Needed: the rear housing of a small servo motor, 10,000 a year. It carries the rear bearing, a sensor board and the cable ends. Zero is the body tube's rear end; angles count from x.

- Tube: bore 52, with a groove at 90 degrees for the 2 mm key of the stator's end insulator, which reaches to -0.5.
- Three M3 screws, radius 24.5, at 30/150/270 degrees, tips at 12.5.
- Bearing 22 x 7 from 6.5, sliding; behind it 1.7 of spring and shim. The 8 mm shaft runs on rearward through the hub. Loads: 10 N radial, 30 N axial.
- Coil ends reach 3.9, on a board 45.4 across. A plug 4.2 x 12.6 passes rearward at radius 16.3, 315 degrees.
- Sensor board: 37 across, with a flat 13 from the axis at 315 degrees that clears the plug, front at 17.5, bore 11.9, M2.5 screws at radius 15.2, 45/225 degrees.
- Seats at 19.7: cable clamp, M2.5, radius 21.8, at 64/101/138 degrees; earth, M3, radius 22, 245 degrees.
- Cable grommets for 8 mm holes in a 3 mm wall: at 26.5, 86/116 degrees.
- Cover 53.38 x 2.5, flush at 36, M2.5 screws at radius 23.4, 185/355 degrees.
- Outside diameter at most 62.

So many bosses and seats at different heights call for a casting, and 10,000 a year pays for the die. I choose A380, die-cast, turned from both sides, drilled, tapped and painted. The earth seat, the threads and the turned fits are masked from the paint, for the earth lug must lie on bare metal.

A web between 5.5 and 8 mm divides coil ends from cable room, with a cored window for the plug. From the web rises a hub with the 22 mm bearing seat, which runs to 15.2 mm and so holds bearing, spring and shim. The hub ends in a pilot 11.6 mm across for the sensor board.

The screw bosses grow from the floor, and most merge with the outer wall. They are drafted so that the core pulls rearward. The tie screws get 7 mm of thread.

Only fits are turned: a 51.96 mm spigot with its shoulder, 3 mm long and notched for the key, the bearing seat, and a 53.4 mm register for the cover. The outside is 58 mm, and the wall is 2.9 mm at the cable holes, which suits the grommets.

CAD program (FreeCAD, mm):

```python
"""Rear housing. z runs rearward from the motor's mounting face; the brief's zero, the tube's rear end, is at z = 75.5 (TUBE_REAR)."""

import math
import FreeCAD as App
import Part
from FreeCAD import Vector

STOCK = 0.4  # left on castings for the lathe
LEAD = 0.4  # lead-in chamfers
TUBE_REAR = 75.5
HOUSING_D, HOUSING_REAR, HOUSING_EDGE = 58, 111.5, 1.6
SPIGOT_D, SPIGOT_L, POCKET_D = 51.96, 3, 48  # 0.04 of play in the tube
INSIDE_DRAFT = 2
BOSS_DRAFT = 3
CAST_FILLET = 0.7
TIE_R = 24.5
TIE_ANGLES = (30, 150, 270)
TIE_D = 3
TIE_NOTCH_W = 5
TIE_REAR_BOSS = 89
KEY_ANGLE = 90
KEY_W = 2
KEY_R = 26.45
SCREW_D = 2.5
THREAD_DEPTH, TAP_DRILL_DEPTH = 5.5, 6.6
BEARING_D = 22
BEARING_W = 7
REAR_BEARING = 82
HUB_D = 26.4
WAVE_H = 1.2
SHIM_T = 0.5
REAR_SEAT_END = REAR_BEARING + BEARING_W + WAVE_H + SHIM_T
EARTH_R = 22
EARTH_ANGLE = 245
EARTH_D = 3
BOARD_T = 1.6
PHASE_ANGLE = 315
PHASE_R = 16.3
PHASE_W = 12.6
PHASE_T = 4.2
WEB_FRONT, WEB_REAR, ROOM_D = 81, 83.5, 52
REAR_HUB_END, REAR_HOLE, HALL_PILOT_D, HALL_BOARD_Z = 92.4, 9, 11.6, 93
HALL_PILOT_END = HALL_BOARD_Z + BOARD_T - 0.2
COVER_T = 2.5
COVER_SEAT_D = 53.4
COVER_SCREW_R = 23.4
COVER_ANGLES = (185, 355)
POST_TOP = 95.2  # of the bosses for the cable clamp and the earth lug
COVER_Z = HOUSING_REAR - COVER_T
HALL_SCREW_R = 15.2
HALL_ANGLES = (45, 225)
POST_D = 5.4
ENTRY_Z, POWER_ENTRY, HALL_ENTRY = 102, 86, 116
ENTRY_D = 8
CLAMP_R = 21.8
CLAMP_SPREAD = 37
CLAMP_ANGLES = [(POWER_ENTRY + HALL_ENTRY) / 2 + k * CLAMP_SPREAD for k in (-1, 0, 1)]


def tan(degrees):
    return math.tan(math.radians(degrees))


def polar(radius, degrees):
    return radius * math.cos(math.radians(degrees)), radius * math.sin(math.radians(degrees))


def circle_of(radius, angles, z=0):
    """Places on a circle, each turned so that its x points outward."""
    return [App.Placement(Vector(*polar(radius, a), z), App.Rotation(Vector(0, 0, 1), a)) for a in angles]


def outline(corners):
    """A closed wire through corners (point, fillet radius)."""
    rounded = []
    for i, (point, radius) in enumerate(corners):
        if not radius:
            rounded.append((point, None, point))
            continue
        back = (corners[i - 1][0] - point).normalize()
        ahead = (corners[(i + 1) % len(corners)][0] - point).normalize()
        half = back.getAngle(ahead) / 2
        reach = radius / math.tan(half)
        middle = point + (back + ahead).normalize() * (radius / math.sin(half) - radius)
        rounded.append((point + back * reach, middle, point + ahead * reach))
    edges = []
    for i, (start, middle, end) in enumerate(rounded):
        edges.append(Part.LineSegment(rounded[i - 1][2], start).toShape())
        if middle is not None:
            edges.append(Part.Arc(start, middle, end).toShape())
    return Part.Wire(edges)


def section(*corners):
    """Half a section about z, from corners (r, z) or (r, z, fillet radius)."""
    return Part.Face(outline([(Vector(c[0], 0, c[1]), c[2] if len(c) == 3 else 0) for c in corners]))


def tapped_hole(mouth, d=SCREW_D):
    core = (d - {2.5: 0.45, 3: 0.5}[d]) / 2
    return section((0, mouth + 0.1), (d / 2, mouth + 0.1), (d / 2, mouth - THREAD_DEPTH), (core, mouth - THREAD_DEPTH), (core, mouth - TAP_DRILL_DEPTH), (0, mouth - TAP_DRILL_DEPTH - core / tan(70)))


def revolved(profile):
    return profile.revolve(Vector(0, 0, 0), Vector(0, 0, 1), 360)


def placed(body, places):
    return [body.transformed(place.toMatrix()) for place in places]


def slot(length, width, z):
    """A slot along x, its length taken between the centres of its ends."""
    x, r = length / 2, width / 2
    return Part.Wire([
        Part.LineSegment(Vector(-x, -r, z), Vector(x, -r, z)).toShape(),
        Part.Arc(Vector(x, -r, z), Vector(x + r, 0, z), Vector(x, r, z)).toShape(),
        Part.LineSegment(Vector(x, r, z), Vector(-x, r, z)).toShape(),
        Part.Arc(Vector(-x, r, z), Vector(-x - r, 0, z), Vector(-x, -r, z)).toShape(),
    ])


def rounded_rectangle(length, width, radius, z):
    x, y = length / 2, width / 2
    return outline([(Vector(-x, -y, z), radius), (Vector(x, -y, z), radius), (Vector(x, y, z), radius), (Vector(-x, y, z), radius)])


def drafted_slot(length, width, start, end, draft):
    """A slot that widens from z = start to z = end."""
    growth = abs(end - start) * tan(draft)
    return Part.makeLoft([slot(length, width, start), slot(length, width + 2 * growth, end)], True, True)


def drafted_rectangle(length, width, radius, start, end, draft):
    """A rounded rectangle that widens from z = start to z = end."""
    growth = abs(end - start) * tan(draft)
    return Part.makeLoft([rounded_rectangle(length, width, radius, start),
                          rounded_rectangle(length + 2 * growth, width + 2 * growth, radius + growth, end)], True, True)


def boss_flanks(pocket):
    """The upright edges at which bosses meet a pocket's walls."""
    return [e for e in pocket.Edges if e.BoundBox.ZLength > 2 and not isinstance(e.Curve, (Part.Line, Part.BezierCurve))]


def tie_notches(floor, mouth):
    """Cast notches that let the tie screws past a spigot."""
    return placed(drafted_slot(2, TIE_NOTCH_W, floor, mouth, INSIDE_DRAFT), circle_of(TIE_R - 1.3, TIE_ANGLES))


def key_notch(shoulder, way):
    """The cast notch in a spigot that takes an end insulator's key."""
    start = shoulder - way * 0.5
    notch = drafted_rectangle(4, KEY_W, 0.5, start, start + way * (SPIGOT_L + 1), INSIDE_DRAFT)
    return placed(notch, circle_of(KEY_R + 0.2 - 4 / 2, [KEY_ANGLE]))


def housing_casting():
    """The rear housing as it leaves the die, which parts at the shoulder."""
    shoulder, front, ledge = TUBE_REAR - STOCK, TUBE_REAR - SPIGOT_L, COVER_Z + STOCK
    rim = HOUSING_D / 2 - (HOUSING_REAR - shoulder) * tan(0.8)
    floor = ROOM_D / 2 - (HOUSING_REAR - WEB_REAR) * tan(1.7)
    seat = BEARING_D / 2 - STOCK
    casting = revolved(section((0, WEB_FRONT), (POCKET_D / 2 - 0.45, WEB_FRONT, 1), (POCKET_D / 2, front), (SPIGOT_D / 2 + STOCK, front), (SPIGOT_D / 2 + STOCK + 0.15, shoulder),
                               (HOUSING_D / 2, shoulder), (rim, HOUSING_REAR, HOUSING_EDGE), (0, HOUSING_REAR)))
    # Room for the Hall board and the cable ends, round the bearing hub and the screw bosses
    room = revolved(section((0, WEB_REAR), (floor, WEB_REAR), (ROOM_D / 2, HOUSING_REAR), (0, HOUSING_REAR)))
    hub = revolved(section((0, WEB_REAR), (HUB_D / 2 + 0.3, WEB_REAR), (HUB_D / 2 - 0.2, REAR_HUB_END), (HALL_PILOT_D / 2, REAR_HUB_END, 0.5),
                           (HALL_PILOT_D / 2 - 0.15, HALL_PILOT_END), (0, HALL_PILOT_END)))
    # The hub's seam lies inside a screw boss
    room = room.cut(placed(hub, circle_of(0, HALL_ANGLES[:1]))[0])
    for radius, reach, angles, width, top, draft in ((HALL_SCREW_R, -3, HALL_ANGLES, POST_D + 0.4, REAR_HUB_END, BOSS_DRAFT), (TIE_R - 0.5, 3, TIE_ANGLES, 2 * TIE_D, TIE_REAR_BOSS, BOSS_DRAFT),
                                                     (COVER_SCREW_R, 3, COVER_ANGLES, POST_D, ledge, 1.7), (CLAMP_R, 5, CLAMP_ANGLES, POST_D, POST_TOP, BOSS_DRAFT),
                                                     (EARTH_R, 5, [EARTH_ANGLE], 2 * EARTH_D, POST_TOP, BOSS_DRAFT)):
        boss = drafted_slot(abs(reach), width, top, WEB_REAR - 0.5, draft)
        for body in placed(boss, circle_of(radius + reach / 2, angles)):
            room = room.cut(body)
    room = room.removeSplitter()
    room = room.makeFillet(CAST_FILLET + 0.3, boss_flanks(room))
    room = room.makeFillet(CAST_FILLET, min(room.Faces, key=lambda f: f.CenterOfMass.z).Edges)
    casting = casting.cut(room)
    # pads that lift the Hall board off the hub
    pad = Part.makeCone(POST_D / 2, POST_D / 2 - 0.1, HALL_BOARD_Z - REAR_HUB_END)
    casting = casting.fuse(placed(pad, circle_of(HALL_SCREW_R, HALL_ANGLES, REAR_HUB_END))).removeSplitter()
    for notch in tie_notches(WEB_FRONT, front - 0.5) + key_notch(TUBE_REAR, -1):
        casting = casting.cut(notch)
    # Cored: bearing seat, shaft hole and the window for the phase plug
    casting = casting.cut(revolved(section((0, WEB_FRONT), (seat, WEB_FRONT), (seat - 0.45, REAR_SEAT_END - STOCK), (REAR_HOLE / 2 + 0.15, REAR_SEAT_END - STOCK), (REAR_HOLE / 2 - 0.15, HALL_PILOT_END), (0, HALL_PILOT_END))))
    window = drafted_rectangle(PHASE_T + 2.2, PHASE_W + 2.6, 1, WEB_FRONT, WEB_REAR + 1, BOSS_DRAFT)
    casting = casting.cut(placed(window, circle_of(PHASE_R + 0.7, [PHASE_ANGLE]))[0])
    return casting.removeSplitter()


HOUSING_SPIGOT = [(SPIGOT_D / 2 - LEAD, TUBE_REAR - SPIGOT_L), (SPIGOT_D / 2, TUBE_REAR - SPIGOT_L + LEAD), (SPIGOT_D / 2, TUBE_REAR), (HOUSING_D / 2 + 1, TUBE_REAR)]
HOUSING_SEAT = [(BEARING_D / 2 + LEAD, WEB_FRONT), (BEARING_D / 2, WEB_FRONT + LEAD), (BEARING_D / 2, REAR_SEAT_END), (REAR_HOLE / 2, REAR_SEAT_END)]
HOUSING_REGISTER = [(COVER_SEAT_D / 2 + LEAD, HOUSING_REAR), (COVER_SEAT_D / 2, HOUSING_REAR - LEAD), (COVER_SEAT_D / 2, COVER_Z), (COVER_SCREW_R - POST_D / 2 - 0.5, COVER_Z)]


housing = housing_casting()
for cut in (HOUSING_SPIGOT, HOUSING_SEAT, HOUSING_REGISTER):
    housing = housing.cut(revolved(section(*cut, (cut[-1][0], cut[0][1]))))
holes = placed(Part.makeCylinder(TIE_D / 2, TIE_REAR_BOSS - WEB_FRONT + 0.2), circle_of(TIE_R, TIE_ANGLES, WEB_FRONT - 0.1))
holes += placed(revolved(tapped_hole(HALL_BOARD_Z)), circle_of(HALL_SCREW_R, HALL_ANGLES))
holes += placed(revolved(tapped_hole(COVER_Z)), circle_of(COVER_SCREW_R, COVER_ANGLES))
holes += placed(revolved(tapped_hole(POST_TOP)), circle_of(CLAMP_R, CLAMP_ANGLES))
holes += placed(revolved(tapped_hole(POST_TOP, EARTH_D)), circle_of(EARTH_R, [EARTH_ANGLE]))
for angle in (POWER_ENTRY, HALL_ENTRY):
    holes.append(Part.makeCylinder(ENTRY_D / 2, 7, Vector(*polar(ROOM_D / 2 - 7 / 2, angle), ENTRY_Z), Vector(*polar(1, angle), 0)))
for hole in holes:
    housing = housing.cut(hole)

result = housing.removeSplitter()
Part.show(result)
```
